The chamber at the back of a servo motor holds live connectors and a turning nut, and this lid closes it against hose water and transport knocks. It meets a 70 mm square body with a 63 mm bore 4.5 deep and M3 threads on a 70 circle at 33°, 147°, 213° and 327°. Behind that joint face the nut's cap reaches 9.3 within 10 mm of the axis, connectors reach 6 within 24 mm, and loose leads reach out to 26.5 mm at the joint itself. Up to 37 mm of length is free behind the joint; fitters take the lid off for service, and 2,000 a year are wanted.

A hollow lid with a rounded back would waste most of a milled block, so it is die-cast in A380; only its joint face and pilot are turned and its screw holes drilled. It stands 18 mm high with a 3 mm wall under a dome of 95 mm radius, which leaves more than 5 mm over the nut's cap.

The outside has 1° of draft and the chamber 3°, for release from the die. The four corners are cored out to walls of about 2 mm, since solid corners would cool last and turn porous.

The pilot is 62.95 across, with a groove that squeezes a 1.5 mm O-ring by 20%. Its bore narrows to about 57 mm in a wide bevel, which guides the lid over the leads. The screw heads sit in wells, 5.5 mm above the joint face and outside the O-ring, so a knock on the dome misses them.

The part in FreeCAD (millimetres):

```python
"""Rear cover. Domed, die-cast lid of the resolver chamber. Origin: the middle of its joint face."""

import FreeCAD as App
import Part
from FreeCAD import Vector
from math import acos, asin, cos, degrees, radians, sin, sqrt, tan

SIDE = 70
CORNER_R = 6
COVER_H = 18
GROOVES, GROOVE_PITCH = 5, 13
GROOVE_W, GROOVE_DEPTH = 2, 0.5
EDGE_BREAK = 0.3
SCREW_PCD = 70
COVER_SCREW_ANGLES = (33, 147, 213, 327)
M3_CLEAR, M3_SINK_D = 3.4, 6.2
PILOT_BORE = 63
PILOT_PLAY = 0.05
PILOT_L = 4
PILOT_D = PILOT_BORE - PILOT_PLAY
ORING_GROOVE_D, ORING_GROOVE_W = 60.6, 2
DOME_R, COVER_WALL, COVER_DRAFT, CORE_DRAFT = 95, 3, 1, 3
COVER_GROOVES = 2 * GROOVES - 1
COVER_SEAT = 5.5  # under the screw heads
COVER_BORE, COVER_FILLET = 57, 2
POCKET_WALL, POCKET_R, POCKET_DRAFT = 2, 1.6, 2
CAST_STOCK, COVER_LEAD_IN = 0.5, 1.3
X, Y, Z = Vector(1, 0, 0), Vector(0, 1, 0), Vector(0, 0, 1)


def polar(r, angle):
    return r * cos(radians(angle)), r * sin(radians(angle))


COVER_SCREWS = [polar(SCREW_PCD / 2, a) for a in COVER_SCREW_ANGLES]


def half_section(steps):
    """The face of a turned piece, from its (diameter, z) corners."""
    points = [Vector(d / 2, 0, z) for d, z in steps]
    return Part.Face(Part.makePolygon(points + points[:1]))


def pilot(z, way):
    """The corners of a pilot that stands on the face at z, from its root to its tip, with the O-ring's groove."""
    land = (PILOT_L - ORING_GROOVE_W) / 2
    return [(d, z + way * h) for d, h in (
        (PILOT_D, 0), (PILOT_D, land), (ORING_GROOVE_D, land), (ORING_GROOVE_D, PILOT_L - land), (PILOT_D, PILOT_L - land),
        (PILOT_D, PILOT_L - EDGE_BREAK), (PILOT_D - 2 * EDGE_BREAK, PILOT_L))]


def arc(centre, radius, start, end):
    """The shorter arc about the centre, between two directions."""
    start, end = Vector(start).normalize(), Vector(end).normalize()
    middle = (start + end).normalize()
    return Part.Arc(*[centre + way * radius for way in (start, middle, end)]).toShape()


def grooved_square(side, count, pitch, z):
    """The section of the body: a rounded square with shallow round grooves."""
    half = side / 2
    edges = []
    start = Vector(half, CORNER_R - half, z)
    for i in range(count):
        y = (i - (count - 1) / 2) * pitch
        groove = [Vector(half, y - GROOVE_W / 2, z), Vector(half - GROOVE_DEPTH, y, z), Vector(half, y + GROOVE_W / 2, z)]
        edges += [Part.makeLine(start, groove[0]), Part.Arc(*groove).toShape()]
        start = groove[2]
    edges.append(Part.makeLine(start, Vector(half, half - CORNER_R, z)))
    edges.append(arc(Vector(half - CORNER_R, half - CORNER_R, z), CORNER_R, X, Y))
    return Part.Wire([edge.rotated(Vector(), Z, angle) for angle in (0, 90, 180, 270) for edge in edges])


def dome(radius, floor):
    """All that lies under a sphere about the dome's centre, down to z = floor."""
    centre = COVER_H - DOME_R
    return Part.makeSphere(radius, Vector(0, 0, centre), Z, degrees(asin((floor - centre) / radius)), 90, 360)


def cone_rims(shape, z):
    """The edges of the shape's cones that have their middle above z."""
    return [edge for face in shape.Faces if isinstance(face.Surface, Part.Cone)
            for edge in face.Edges if edge.CenterOfMass.z > z]


def pocket_outline(inset, z):
    """The outline of the pocket between +x and +y, with rounded corners, drawn in by inset."""
    wall = SIDE / 2 - POCKET_WALL - GROOVE_DEPTH
    corner_r = CORNER_R - POCKET_WALL
    ring_r = PILOT_BORE / 2 + POCKET_WALL
    boss_r = M3_SINK_D / 2 + POCKET_WALL
    axis = Vector(0, 0, z)
    screw = Vector(*COVER_SCREWS[0], z)

    # centres of the rounds: in the corner, and where the ring and the screw's boss meet the walls and each other
    corner = Vector(wall - corner_r, wall - corner_r, z)
    to_ring, to_boss, to_wall = ring_r + POCKET_R, boss_r + POCKET_R, wall - POCKET_R
    ring_end = Vector(sqrt(to_ring ** 2 - to_wall ** 2), to_wall, z)
    boss_end = Vector(to_wall, screw.y + sqrt(to_boss ** 2 - (to_wall - screw.x) ** 2), z)
    along = ((SCREW_PCD / 2) ** 2 + to_ring ** 2 - to_boss ** 2) / SCREW_PCD
    meeting = Vector(*polar(to_ring, COVER_SCREW_ANGLES[0] + degrees(acos(along / to_ring))), z)

    round_r = POCKET_R - inset
    arcs = [
        arc(corner, corner_r - inset, X, Y),
        arc(ring_end, round_r, Y, axis - ring_end),
        arc(axis, ring_r + inset, ring_end - axis, meeting - axis),
        arc(meeting, round_r, axis - meeting, screw - meeting),
        arc(screw, boss_r + inset, meeting - screw, boss_end - screw),
        arc(boss_end, round_r, screw - boss_end, X),
    ]
    reach = wall - inset
    top = Part.makeLine(Vector(corner.x, reach, z), Vector(ring_end.x, reach, z))
    side = Part.makeLine(Vector(reach, boss_end.y, z), Vector(reach, corner.y, z))
    return Part.Wire([arcs[0], top, *arcs[1:], side])


def cover_casting():
    """The cover as it leaves the die, with stock on its joint face and pilot."""
    lean, core_lean = tan(radians(COVER_DRAFT)), tan(radians(CORE_DRAFT))
    tip = -PILOT_L - CAST_STOCK
    base = Vector(0, 0, tip)

    room = Part.makeCone(COVER_BORE / 2, COVER_BORE / 2 - core_lean * (COVER_H - tip), COVER_H - tip, base)
    room = room.common(dome(DOME_R - COVER_WALL, tip))
    room = room.makeFillet(COVER_FILLET, cone_rims(room, COVER_H / 2))
    # leads the cover in over the leads
    lead_in = Part.makeCone(COVER_BORE / 2 + COVER_LEAD_IN, COVER_BORE / 2 - COVER_LEAD_IN, 2 * COVER_LEAD_IN, base)
    room = room.fuse(lead_in).removeSplitter()

    # the four corners are cored out
    depth = COVER_H - 2 * COVER_WALL
    pocket = Part.makeLoft([
        pocket_outline(0, -CAST_STOCK),
        pocket_outline(depth * tan(radians(POCKET_DRAFT)), depth - CAST_STOCK)], True, True)
    pocket = pocket.common(dome(DOME_R - COVER_WALL, tip))
    pocket = pocket.makeFillet(POCKET_R / 2, [
        edge for face in pocket.Faces if isinstance(face.Surface, Part.Sphere) for edge in face.Edges])
    pockets = [pocket, pocket.mirror(Vector(), X)]
    pockets += [p.mirror(Vector(), Y) for p in pockets]

    casting = Part.makeLoft([
        grooved_square(SIDE - 2 * lean * z, COVER_GROOVES, GROOVE_PITCH / 2, z)
        for z in (-CAST_STOCK, COVER_H + 1)], True, True)
    casting = casting.common(dome(DOME_R, tip))
    casting = casting.fuse(Part.makeCone(
        PILOT_D / 2 + CAST_STOCK, PILOT_D / 2 + CAST_STOCK + core_lean * PILOT_L, PILOT_L, base))
    casting = casting.makeFillet(CAST_STOCK + 0.1, cone_rims(casting, -2 * CAST_STOCK))
    casting = casting.cut(room)
    for pocket in pockets:
        casting = casting.cut(pocket)
    for x, y in COVER_SCREWS:
        casting = casting.cut(Part.makeCone(
            M3_SINK_D / 2, M3_SINK_D / 2 + core_lean * (COVER_H - COVER_SEAT), COVER_H - COVER_SEAT, Vector(x, y, COVER_SEAT)))
    return casting


cover = cover_casting()
turned = half_section([(2 * SIDE, 0), *pilot(0, -1), (0, -PILOT_L), (0, -2 * PILOT_L), (2 * SIDE, -2 * PILOT_L)])
cover = cover.cut(turned.revolve(Vector(), Z, 360))
for x, y in COVER_SCREWS:
    cover = cover.cut(Part.makeCylinder(M3_CLEAR / 2, PILOT_L + COVER_H, Vector(x, y, -PILOT_L)))

result = cover
Part.show(result)
```
